This fitting carries a GPS and compass puck on top of a mast, and must bring its heading back within 2° after the puck has been off. The datum is the upper end of the mast's rod.

The rod is 4 mm across, with a flat 1.5 mm from its axis. The flat is 5 mm long, centred 4 mm below the rod's end, and faces 0°. The rod enters by 8 mm. The puck has a flat floor with two pegs, 2 mm across and 2.8 mm long, at radius 7.7 mm and at 90° and 210°. It sticks down by a 1 mm foam tape disc, 21 mm across. Beyond radius 12.5 mm the floor has a cable hole and a lamp that must stay open.

A 10 N sideways knock may hit the puck 16 mm above its floor. Yearly need: 3,000.

Two joints decide the heading: rod to seat, and seat to puck. I turn the seat from 6061-T6, which doesn't disturb the compass.

The 10 mm hub has a 4.05 mm socket, 8 mm deep. An M3 hole, 4 mm above its lower end, puts a grub screw squarely on the rod's flat. The hub's 3 mm wall gives the screw its thread.

The disc on top is 22 mm across, just wider than the tape, and clear of the cable and the lamp. It is 2 mm thick: the pegs pass 1 mm of tape and end 0.2 mm short of its underside. A knock of 10 x 16 = 160 N mm pulls the tape's edge with about 0.18 MPa.

The peg holes are 2.2 mm. That play lets the puck turn by 0.1 / 6.7, or 0.9° either way, so two fittings differ by 1.8° at most. A short cone stiffens the disc and ends just inside the holes.

The part in build123d (millimetres):

```python
"""Puck seat. z = 0 is the hub's lower end; the datum, the rod's upper end, is at z = 8."""

import math
from build123d import *

PLAY = 0.05
ROD_D = 4
SEAT_D, SEAT_T, SEAT_BOSS_D, SEAT_H, SEAT_BORE_L = 22, 2, 10, 11, 8
PEG_R = 7.7
PEG_ANGLES = (90, 210)
PEG_D = 2


def polar(r, angle):
    return r * math.cos(math.radians(angle)), r * math.sin(math.radians(angle))


def spin(points):
    """Returns the body of revolution of an (r, z) outline, without adding it to the piece that is being built."""
    with BuildSketch(Plane.XZ) as section:
        with BuildLine():
            Polyline(*points, close=True)
        make_face()
    return revolve(section.sketch, Axis.Z, mode=Mode.PRIVATE)


def bore(d, z0, z1, mode=Mode.SUBTRACT):
    with Locations((0, 0, (z0 + z1) / 2)):
        Cylinder(d / 2, abs(z1 - z0), mode=mode)


GRUB_D = 3
GRUB_Z = 4
PEGS, PEG_HOLE_D = [polar(PEG_R, a) for a in PEG_ANGLES], PEG_D + 0.2


def seat_outline():
    hub, socket = SEAT_BOSS_D / 2, (ROD_D + PLAY) / 2
    return [(0, SEAT_H), (0, SEAT_BORE_L), (socket, SEAT_BORE_L), (socket, 0), (hub - 0.5, 0), (hub, 0.5), (hub, SEAT_H - SEAT_T - 1.5),
            (hub + 1.5, SEAT_H - SEAT_T), (SEAT_D / 2, SEAT_H - SEAT_T), (SEAT_D / 2, SEAT_H)]


with BuildPart() as seat:
    add(spin(seat_outline()))
    with Locations(Pos(0, 0, GRUB_Z) * Rot(0, 90, 0)):
        bore(GRUB_D, 0, SEAT_BOSS_D)
    with Locations(*PEGS):
        bore(PEG_HOLE_D, 0, SEAT_H)

result = seat.part
```
